Part: the toothed wheel in an umbrella winch's brake. It turns freely one way and is blocked the other, while friction linings squeezed against its faces hold the shaft.

Requirements, from the wheel's axis:
- It turns loose on a hexagon shaft 11.5 mm over the corners.
- The linings cover both faces from 12 to 30 mm diameter and press with 470 N. They slip at 3.7 N m, which is the most the teeth see.
- The pawl is a hardened 5 mm pin that slides radially, its axis crossing the wheel's axis in the wheel's middle plane. Its end rests 16 mm out and can lift 4 mm.
- The pawl's guide begins 20.5 mm out.
- The wheel may run back 45 degrees at most before it is caught.
- Damp air, no service, 40,000 a year.

Nine teeth catch the wheel within 40 degrees. Each has a ramp that lifts the pawl and a square face offset 2.5 mm from the radius, which is half the pin's diameter, so the pin's side lies along the face.

After the 0.5 mm corner rounding the tips reach 19.8 mm: inside the guide, and a lift of 3.8 mm for the pawl. The tooth roots stay outside 15 mm, so the linings are backed all over.

At 3.7 N m the pin presses with about 207 N at 17.9 mm, on a line some 2.2 mm long. That is roughly 1,170 MPa of contact pressure, far too much for soft steel. The wheel is therefore stamped from 3.04 mm DC01, case hardened to 55 HRC and 0.3 mm deep, then tumbled, zinc plated and baked.

The 11.8 mm hole runs on the shaft's corners.

CAD program (OpenSCAD, mm):

```openscad
// Ratchet.

$fn = 96;

RATCHET_T = 3.04;
RATCHET_TEETH = 9;
RATCHET_ROOT = 15.5;
RATCHET_TIP = 20.3;
RATCHET_HOLE = 11.8;
RATCHET_CORNER = 0.5;
PAWL_D = 5;

eps = 0.01;

// Each tooth has a ramp that lifts the pawl and a square face that the pawl blocks.
function ratchet_corners() =
    let (y = PAWL_D / 2)
    [
        for (i = [0 : RATCHET_TEETH - 1], x = [RATCHET_ROOT, RATCHET_TIP])
            let (a = i * 360 / RATCHET_TEETH)
            [x * cos(a) - y * sin(a), x * sin(a) + y * cos(a)]
    ];

module wheel() {
    difference() {
        linear_extrude(RATCHET_T)
            offset(r = RATCHET_CORNER) offset(delta = -RATCHET_CORNER)
                offset(r = -RATCHET_CORNER) offset(delta = RATCHET_CORNER)
                    polygon(ratchet_corners());
        translate([0, 0, -eps])
            cylinder(d = RATCHET_HOLE, h = RATCHET_T + 2 * eps);
    }
}

wheel();
```
